Two axes of a router each run on one geared motor and need a pinion, 600 a year in all. The rack is module 1.25, 20 degrees. Distances start at the motor's flange: the 12 mm shaft ends at 32 mm, its 4 x 4 mm key lies from 13 to 31 mm and stands 7.5 mm from the axis. Mounting plates fill the first 18 mm, with holes of 36 mm, then 46 mm. The rack lies between 33 and 45 mm, on a surface at 45 mm. The motor gives 13 N m and 555 rpm at the shaft. The axis must push 667 N with something over for friction, and travel at up to 762 mm/s. Motor and pinion go in together through the 46 mm hole.

Force wants a small pinion and speed a large one: 667 N allows at most 19.5 mm of radius, and 762 mm/s at 555 rpm needs at least 13.1 mm. With 25 teeth the radius is 15.6 mm, which gives 830 N and needs 466 rpm. The 33.75 mm tip circle passes the hole.

The shaft ends before the rack, so a 22 mm hub reaches back from the 13 mm wide teeth and covers the whole key. At 27 mm across it is smaller than the 28.1 mm root circle, and the hob runs out over it. An M5 set screw bears on the key, 16.5 mm from the hub's end; that is beyond the plates, where a key reaches it.

C45 is turned, hobbed, broached and hardened. With 11 mm of rack in contact, a tooth's root sees 830 / (11 x 1.25 x 0.34) = 178 MPa.

The part in CadQuery (millimetres):

```python
"""Pinion for either axis. z = 0 is the hub's end, 9 mm from the motor's flange; z points away from the motor."""

from math import acos, cos, pi, radians, sin, tan
import cadquery as cq

MODULE, PRESSURE, BACKLASH = 1.25, 20, 0.06
TOOTH = pi * MODULE
Z_PINION_TEETH = 25
PINION_W = 13
HUB_D = 27
HUB_L = 22
SET_SCREW_AT = 16.5  # from the hub's end
SHAFT_D = 12
KEY_W = 4
KEY_TOP = 7.5


def gear_outline(teeth):
    """Involute teeth, one of them on the x axis."""
    pitch = MODULE * teeth / 2
    base, tip, root = pitch * cos(radians(PRESSURE)), pitch + MODULE, pitch - 1.25 * MODULE
    roll = lambda r: tan(acos(base / r)) - acos(base / r)
    half = lambda r: (TOOTH / 2 - BACKLASH) / (2 * pitch) + roll(pitch) - roll(max(r, base))
    polar = lambda r, a: (r * cos(a), r * sin(a))
    step = 2 * pi / teeth
    gear = cq.Workplane("XY", origin=(0, 0, HUB_L)).moveTo(*polar(root, -half(root)))
    for k in range(teeth):
        a = k * step
        gear = (
            gear.lineTo(*polar(base, a - half(base)))
            .threePointArc(polar(pitch, a - half(pitch)), polar(tip, a - half(tip)))
            .threePointArc(polar(tip, a), polar(tip, a + half(tip)))
            .threePointArc(polar(pitch, a + half(pitch)), polar(base, a + half(base)))
            .lineTo(*polar(root, a + half(root)))
            .threePointArc(polar(root, a + step / 2), polar(root, a + step - half(root)))
        )
    return gear.close()


bore, length = SHAFT_D / 2, HUB_L + PINION_W

keyway = cq.Workplane("XY").box(KEY_TOP + 0.3, KEY_W, length, centered=(False, True, False))
set_screw = (
    cq.Workplane("YZ", origin=(HUB_D / 2, 0, SET_SCREW_AT))
    .circle(5 / 2)
    .extrude(-(HUB_D / 2 - bore + 1))
)

result = (
    cq.Workplane("XY")
    .circle(HUB_D / 2)
    .extrude(HUB_L)
    .union(gear_outline(Z_PINION_TEETH).extrude(PINION_W))
    .faces(">Z")
    .workplane(origin=(0, 0, length))
    .hole(SHAFT_D)
    .faces("<Z")
    .chamfer(0.5)
    .cut(keyway)
    .cut(set_screw)
)
```
